- Carries one rocking lever on each side of a robot's shin.
- Datum: mid-plane of the shin.
- Shin: a 14 mm reamed hole, 24 long, centred on the datum. The axle mustn't turn in it.
- Levers: 22 wide, centred 25 either side. Each has two drawn needle bushes for a 10 mm shaft, whose needles run directly on the axle.
- Each lever needs 0.1 mm of end play a side. A cap with a 5.5 mm hole seats on the axle's end and keeps the lever on.
- Load: 2.1 kN on each lever, reversing; swing about 75°.
- 200 needed a year.

Needles running directly on the axle need a hard track, but a shaft that bends at every step needs a tough core. Case-hardened 16MnCr5 gives both: 60 HRC to a depth of 0.4 mm.

The axle is turned from bar, 72.2 long. Its middle is 14.05 mm and is pressed into the shin. It ends in shoulders 13.9 from the centre, which stop the levers 1.9 mm clear of the shin. The stubs are 9.99 mm and end 36.1 from the centre, so a cap on the end face leaves the wanted play. An M5 thread, 10 deep, holds each cap. The threads are masked during carburising, because a case 0.4 mm deep would make them brittle right through.

Bending at the shoulder is 2,100 × 11.1 = 23 N m, or about 235 MPa on a 10 mm stub. A sharp corner there would raise the stress locally and start a crack, and a wheel couldn't grind the hardened stub right up to it. So each corner has an undercut 1.5 wide, sunk 0.2 into both stub and shoulder, with a radius of 0.6; a plain fillet would foul the needle bush. That leaves 9.59 mm and about 270 MPa, and the axle still needs a fatigue test.

CAD program (build123d, mm):

```python
"""Rocker axle."""

from build123d import *

Z = Vector(0, 0, 1)
PRESS = 0.05
END_PLAY = 0.1
PITCH = {2: 0.4, 2.5: 0.45, 3: 0.5, 4: 0.7, 5: 0.8, 6: 1, 8: 1.25, 10: 1.5, 12: 1.75}
CALF_Y = 25
AXLE_D = 14
ROCKER_HALF = 11
CROSS_PIN = 10
NEEDLE_PLAY = 0.01
UNDERCUT = 0.2
UNDERCUT_W = 1.5
UNDERCUT_R = 0.6


def outline(*corners):
    """A polygon through (u, v), or (u, v, radius) where the corner is rounded."""
    with BuildSketch() as sketch:
        Polygon(*[corner[:2] for corner in corners], align=None)
        for u, v, radius in (corner for corner in corners if len(corner) > 2 and corner[2]):
            fillet(sketch.vertices().sort_by_distance((u, v, 0))[0], radius)
    return sketch.sketch


def half_section(*corners):
    """The half section of a round part, through (diameter, z), or (diameter, z, chamfer)."""
    spots, points = [Vector(corner[0] / 2, corner[1]) for corner in corners], []
    for k, (corner, spot) in enumerate(zip(corners, spots)):
        neighbours = (spots[k - 1], spots[(k + 1) % len(spots)])
        points += [spot + (other - spot).normalized() * corner[2] for other in neighbours] if len(corner) > 2 and corner[2] else [spot]
    return Plane.XZ * outline(*[(point.X, point.Y) for point in points])


def turn(*corners, at=(0, 0, 0), way=Z, mode=Mode.ADD):
    revolve(Plane(at, z_dir=way) * half_section(*corners), Axis(at, way), mode=mode)


def sink(spots, way, *corners):
    """Cuts a hole of that half section at each spot."""
    with BuildPart() as hole:
        turn(*corners)
    add([Plane(spot, z_dir=way) * hole.part for spot in spots], mode=Mode.SUBTRACT)


def tap(spots, way, m, depth):
    """A blind thread, with its core hole three pitches deeper."""
    core, floor = m - PITCH[m], depth + 3 * PITCH[m]
    sink(spots, way, (0, 0), (m, 0), (m, depth), (core, depth), (core, floor), (0, floor + 0.3 * core))


shoulder, end = CALF_Y - ROCKER_HALF - END_PLAY, CALF_Y + ROCKER_HALF + END_PLAY
stub = CROSS_PIN - NEEDLE_PLAY
root = stub - 2 * UNDERCUT
with BuildPart() as axle:
    # The undercut clears the needle bush, and the grinding wheel runs out in it
    turn((0, 0), (AXLE_D + PRESS, 0), (AXLE_D + PRESS, shoulder, 0.3), (stub + 1.4, shoulder), (stub + 1, shoulder - UNDERCUT), (root, shoulder - UNDERCUT),
         (root, shoulder + UNDERCUT_W / 2), (stub, shoulder + UNDERCUT_W), (stub, end, 0.3), (0, end))
    fillet(axle.edges().filter_by(GeomType.CIRCLE).filter_by_position(Axis.Z, 0, shoulder).sort_by(SortBy.RADIUS)[0], UNDERCUT_R)
    tap([(0, 0, end)], -Z, 5, 10)
    mirror(about=Plane.XY)

result = axle.part
```
